This part closes the rear of a horizontal freezing cylinder for ice cream, and lines the cylinder up with the bearing housing behind it.

Datum: cylinder axis and rear edge, z positive rearward.

- The stainless cylinder has a 95 mm bore and is 107.8 outside; the joint must be tight for good.
- A rubber cup seal, up to 41 across, turns against the inner wall, which must lie at z = −4.
- A 25 mm shaft passes through without touching.
- A 6 mm steel bulkhead starts at z = 20. Bulkhead and housing both have 50 mm bores on the axis.
- Four M8 screws on an 88 mm circle, at 45° to the vertical, come from behind and reach 12 mm past the bulkhead's front. Mix must not get to their threads.
- Inside pressure: up to 4 bar.
- Food contact, −10 °C to hot wash water.
- 600 a year.

It is welded to a stainless cylinder and touches food, so it is turned from 304 and pickled. Turning it in one piece keeps the seal's face square to the diameters that locate it.

A 94.8 mm plug, 4 long, enters the cylinder's bore and sets the inner wall at −4. Behind it the disc has the cylinder's own 107.8 diameter, which gives the weld two equal edges.

That weld alone is not enough for food: it would leave a slit 0.1 wide and 4 deep round the plug's rim, where mix lodges and washing does not reach. So a continuous 2 mm TIG fillet closes the inner corner, well outside the seal's 41 mm track. It is run with a long torch from the cylinder's front, before the outer weld, so that hot air in the slit escapes outward and not through the bead; then it is smoothed and pickled.

The disc is 20 thick because of the screws. Each hole is drilled 18 deep with 15 of full thread, and ends before it reaches the cylinder. Pressure hardly counts: 4 bar on a clamped disc of this size makes under 2 MPa.

A 49.9 mm spigot, 10 long, passes the 6 mm bulkhead and enters the housing by 4, so both share one centre. The 26 mm bore leaves 0.5 round the shaft.

CAD program (CadQuery, mm):

```python
"""Cylinder end."""

from math import sqrt
import cadquery as cq

SIDES = (-1, 1)
CYL_BORE = 95
CYL_L = 350
COLLAR_D = 107.8
BULKHEAD_Y = 370
BOLT_R = 44
SPIGOT_D = 50
BOLT_HOLES = [(a * BOLT_R / sqrt(2), b * BOLT_R / sqrt(2)) for a in SIDES for b in SIDES]
END_WALL_Y = CYL_L - 4
BEATER_D = 25

t, wall, plug, collar = BULKHEAD_Y - CYL_L, END_WALL_Y - CYL_L, CYL_BORE / 2 - 0.1, COLLAR_D / 2
spigot, bore = SPIGOT_D / 2 - 0.05, BEATER_D / 2 + 0.5

# welded to the cylinder twice: a continuous 2 mm fillet round the plug's rim inside, then the outer edges; welds are not drawn
result = (
    cq.Workplane("XZ")
    .polyline([(bore + 1, wall), (plug, wall), (plug, 0), (collar, 0), (collar, t), (spigot, t), (spigot, t + 10), (bore, t + 10), (bore, wall + 1)])
    .close()
    .revolve(360, (0, 0, 0), (0, 1, 0))
    .copyWorkplane(cq.Workplane("XY", origin=(0, 0, t)))
    .pushPoints(BOLT_HOLES)
    .cboreHole(6.8, 8, 15, 18)
)
```
